The shoulder of a toy robot must click every 10° and hold a raised arm, whose weight gives up to 45 mN m. A notched acetal wheel turns with the arm. It is 3.4 mm thick, 21 mm across its tips and 19.4 mm across its notches, whose flanks stand at about 42°. Design the spring that clicks in it.

Take the wheel's axis as datum. The spring is held on a boss whose end faces the wheel 12.5 mm in front of the axis. The boss is 4.6 mm across and has a pilot hole for a 2.3 mm screw, 15.2 mm below the axis, and a 1.8 mm locating pin stands 4.2 mm further down. Each robot has two, so 200,000 are needed a year.

A flat leaf with a moulded nose does this in one piece. Acetal suits it: it springs back and slides well on the wheel. Injection moulding forms the nose and both holes at once.

The leaf is 5.6 mm wide and 1.6 mm thick, and its nose is 12.9 mm beyond the boss's edge, over which it bends. Its stiffness is 2,800 × 5.6 × 1.6³ / (4 × 12.9³) = 7.5 N/mm. The nose is drawn 0.35 mm into the notch as preload and lifts another 0.8 mm over a tip, so it presses with up to 8.6 N. With friction of 0.2 that holds about 8.6 × 10.1 × tan 53° = 115 mN m, to be tested. The strain at the root is 1.7%.

The nose is a wedge a little sharper than the notches, so that it reaches their bottoms, and at 2.6 mm it is narrower than the wheel. The second hole goes over the pin, so that the leaf can't turn about its screw.

The part in build123d (millimetres):

```python
"""Detent leaf. A leaf spring with its origin at its screw; its nose is drawn into the wheel by its preload.
The origin lies on the face toward the wheel, 10.9 mm in front of the wheel's axis and 15.2 mm below it. Y points up, and Z forward, away from the wheel.
SHOULDER_Z and the second figures of LEAF_SCREW and LEAF_PIN are heights over the floor."""

import math
from build123d import *

C = "curve"


def box(x0, y0, x1, y1, corner=0):
    """A rectangle as an outline, with round corners if asked."""
    if not corner:
        return (x0, y0), (x1, y0), (x1, y1), (x0, y1)
    r = corner
    return ((x0 + r, y0), (x1 - r, y0), (x1, y0, C), (x1, y0 + r), (x1, y1 - r), (x1, y1, C), (x1 - r, y1),
            (x0 + r, y1), (x0, y1, C), (x0, y1 - r), (x0, y0 + r), (x0, y0, C))


DRAFT = 1.2
CLEAR_D = 2.6
SHOULDER_Z = 242
DETENT_D = 21
CLICK = 0.8
LEAF_BEND = 0.35
LEAF_SCREW, LEAF_PIN, LEAF_T, LEAF_H = (36.3, 226.8), (36.3, 222.6), 1.6, 10.9


def wire(points, spots):
    """The closed wire through spots, curved where the points are marked."""
    ends = [i for i, p in enumerate(points) if len(p) == 2] + [len(points)]
    runs = [[*spots, spots[0]][a:b + 1] for a, b in zip(ends, ends[1:])]
    return Wire([Edge.make_line(*run) if len(run) == 2 else Edge.make_bezier(*run) for run in runs])


def grown(points, by):
    """An outline moved outward all round."""
    flat = [Vector(*p[:2]) for p in points]
    turn = math.copysign(1, sum(a.cross(b).Z for a, b in zip(flat, flat[1:] + flat[:1])))
    normals = [(b - a).cross(Vector(0, 0, turn)).normalized() for a, b in zip(flat, flat[1:] + flat[:1])]
    moved = [p + (m + n) * (by / (1 + m.dot(n))) for p, m, n in zip(flat, normals[-1:] + normals, normals)]
    return tuple((q.X, q.Y, *p[2:]) for p, q in zip(points, moved))


def stack(*levels, ruled=True):
    """A loft through outlines, each given as (h, outline)."""
    return Solid.make_loft([wire(points, [Vector(*p[:2], h) for p in points]) for h, points in levels], ruled)


def lean(height, draft=DRAFT):
    return abs(height) * math.tan(math.radians(draft))


def prism(points, h0, h1, draft=DRAFT, true_at=None):
    """An outline drawn from h0 to h1, narrowing by the draft (widening, if that is negative)."""
    at = h0 if true_at is None else true_at
    return stack((h0, grown(points, lean(at - h0, draft))), (h1, grown(points, -lean(h1 - at, draft))))


reach, pin = SHOULDER_Z - LEAF_SCREW[1], LEAF_PIN[1] - LEAF_SCREW[1]
nose = LEAF_H - (DETENT_D / 2 - CLICK - LEAF_BEND)
with BuildPart() as part:
    add(prism(box(-2.8, pin - 2, 2.8, reach + 2, 1), 0, LEAF_T))
    add(stack((0, box(-1.5, reach - 1.3, 1.5, reach + 1.3)), (0.9 - nose, box(-1.4, reach - 0.9, 1.4, reach + 0.9)), (-nose, box(-1.3, reach - 0.1, 1.3, reach + 0.1))))
    with Locations((0, 0, LEAF_T)):
        Hole(CLEAR_D / 2)
    with Locations((0, pin, LEAF_T)):
        Hole(1)

result = part.part
```
